We need the floor and both end walls of a watertight tub for an electric vehicle that works in rain and mud; 60 a year. Heights are from the ground, lengths from the vehicle's middle.

The floor's underside is at 130 mm. The end walls' outer faces are at 378 front and rear and reach a rim at 531.5. M8 screws hold guards on both lower corners, sloping from 338 at the floor to 378 at height 226. Side walls with inner faces 526 apart are welded on.

Two 14 kg batteries stand on the floor. The rear wall takes a 120 mm fan on the centreline at height 400, with screws on a 105 square. It also takes three 22.3 mm switches, 210 to the right, at 456, 398 and 342. Cooling air leaves through the front wall, only above height 510. Water that gets in must run out.

Each corner guard has three M8 screws, one in the middle and one 210 to each side, 42 up the slope from the floor. An outer plate covers each end wall. The front one is held by two M8 screws, 82 to each side at height 435, and by its own two M8 studs, 238 to each side at 256, which pass through 10 mm holes. The rear one is held by four M8 screws, 240 to each side at 255 and 98 to each side at 490. The rear wall also takes a brake chopper on four M5 press-in studs, 180 apart across and 76 in height, about the centreline at 275. The stop button's lead passes it in a grommet for a 16 mm hole, 176 to the left at 427.

The tub has to stay tight, so I want no seam across the floor or its corners. Floor, slopes and end walls are one 4 mm sheet of aluminium 5052-H32, which bends and welds well. It is bent four times with an inside radius of 6 mm, and only its two long edges are left to weld to the side walls.

The blank is about 1.5 m long and 526 mm wide. The laser cuts the openings while it is flat, so fan and switches need no marking out on a bent wall.

The air outlets are four notches, 80 mm wide and 21.5 deep, in the front wall's top edge. They start at height 510, and the rim closes them above. Two 12 mm drain holes lie near the front and rear ends of the floor, so water finds one whether the nose or the tail is lower. Each must have a push-in duckbill valve for a 4 mm panel, which lets water out and keeps splash from coming in; left open, the holes would spoil the tight tub. The guards' and the outer plates' screws get 10.5 mm holes for clinch nuts.

CAD program (CadQuery, mm):

```python
"""Floor pan. The vehicle faces -y, and +x is its left side."""

import math
import cadquery as cq

ARMOUR = 6
HULL_W = 548
HULL_L = 768
ARMOUR_TOP = 510  # the air outlets start here
LID_TOP = 548
LID_T = 5
LID_UNDER = LID_TOP - LID_T
FRONT_SCREWS = [(82, 435), (-82, 435)]
FRONT_STUDS = [(238, 256), (-238, 256)]
CHIN_SCREWS = [(x, 42) for x in (-210, 0, 210)]
GASKET_GAP = 6.5
TUB_W, TUB_L, TUB_LOW, TUB_TOP = HULL_W - 2 * ARMOUR, HULL_L - 2 * ARMOUR, 130, LID_UNDER - GASKET_GAP
FLOOR_T, WALL_T, TUB_BEND, SLOPE_RUN, SLOPE_RISE = 4, 5, 6, 40, 96
FLOOR_Z, WALL_TOP = TUB_LOW + FLOOR_T, TUB_TOP - WALL_T
WALL_X = TUB_W / 2 - WALL_T
DRAINS, DRAIN_HOLE = [(120, -300), (-120, 300)], 12
OUTLET_PAIRS, OUTLET_PITCH, OUTLET_W = (-65, 165), 88, 80  # two pairs of notches in the front wall's top edge
OUTLETS = [x + s * OUTLET_PITCH / 2 for x in OUTLET_PAIRS for s in (1, -1)]
PRESS_STUD = 5
CLINCH_HOLE = {4: 5.4, 6: 8.7, 8: 10.5, 10: 14}
CLEAR = {3: 3.4, 4: 4.5, 5: 5.5, 6: 6.6, 8: 9, 10: 11, 12: 12.5, 20: 22}  # clearance holes
LEAD_HOLE_D = 16
CHOPPER_AT = (0, 275)
CHOPPER_STUDS = (180, 76)
FAN_BORE = 116
FAN_SCREWS = 105
FAN_Z = 400
WELL_X = 176
WELL_TOP = 500
STOP_RISE = 39
STOP_SUNK = 10
STOP_LEAD_DROP = 24
STOP_Z = WELL_TOP - STOP_SUNK - STOP_RISE
STOP_LEAD = (WELL_X, STOP_Z - STOP_LEAD_DROP)
SWITCH_X = -210
RELEASE_Z, ISOLATOR_Z, CHARGE_Z, SWITCH_HOLE = 456, 398, 342, 22.3
REAR_SCREWS = [(s * x, z) for x, z in ((240, 255), (98, 490)) for s in (1, -1)]


def grid(size, at=(0, 0)):
    """The four corners of a rectangle about a point."""
    return [(at[0] + s * size[0] / 2, at[1] + t * size[1] / 2) for s in (1, -1) for t in (1, -1)]


def holes(plane, points, d, depth):
    """Round holes, as a solid to be cut."""
    return cq.Workplane(plane).pushPoints(points).circle(d / 2).extrude(depth)


def tub_line(top, inset=0.0):
    """The tub's side view, from the front wall's top round the floor to the rear wall's top."""
    y, lean = TUB_L / 2 - inset, math.atan2(SLOPE_RUN, SLOPE_RISE)
    half = [(TUB_L / 2 - SLOPE_RUN - inset * math.tan(math.pi / 4 - lean / 2), TUB_LOW + inset), (y, TUB_LOW + SLOPE_RISE + inset * math.tan(lean / 2)), (y, top)]
    return [(-u, v) for u, v in half[::-1]] + half


def tub_block(inset, radius):
    """The tub's side view as a solid block, with its bends rounded."""
    return (
        cq.Workplane("YZ")
        .workplane(offset=-WALL_X)
        .polyline(tub_line(WALL_TOP, inset))
        .close()
        .extrude(2 * WALL_X)
        .edges("|X and (not >Z)")
        .fillet(radius)
    )


SLOPES = [cq.Plane((0, s * (TUB_L / 2 - SLOPE_RUN), TUB_LOW), (-s, 0, 0), (0, s * SLOPE_RISE, -SLOPE_RUN)) for s in (-1, 1)]  # y runs up the slope, and z outward

floor = tub_block(0, TUB_BEND + FLOOR_T).cut(tub_block(FLOOR_T, TUB_BEND))
floor = floor.cut(holes("XY", DRAINS, DRAIN_HOLE, FLOOR_Z))
for slope in SLOPES:
    floor = floor.cut(holes(slope, CHIN_SCREWS, CLINCH_HOLE[8], -FLOOR_T))

# front wall
floor = floor.cut(holes("XZ", FRONT_SCREWS, CLINCH_HOLE[8], TUB_L))
floor = floor.cut(holes("XZ", FRONT_STUDS, CLEAR[8] + 1, TUB_L))
notches = (
    cq.Workplane("XZ")
    .pushPoints([(x, WALL_TOP) for x in OUTLETS])
    .rect(OUTLET_W, 2 * (WALL_TOP - ARMOUR_TOP))
    .extrude(TUB_L)
    .edges("|Y")
    .fillet(5)
)
floor = floor.cut(notches)

# rear wall
for points, d in (
    (REAR_SCREWS, CLINCH_HOLE[8]),
    ([(0, FAN_Z)], FAN_BORE),
    (grid((FAN_SCREWS, FAN_SCREWS), (0, FAN_Z)), CLEAR[4]),
    ([(SWITCH_X, z) for z in (RELEASE_Z, ISOLATOR_Z, CHARGE_Z)], SWITCH_HOLE),
    ([STOP_LEAD], LEAD_HOLE_D),
    (grid(CHOPPER_STUDS, CHOPPER_AT), PRESS_STUD),
):
    floor = floor.cut(holes("XZ", points, d, -TUB_L))

result = floor
```
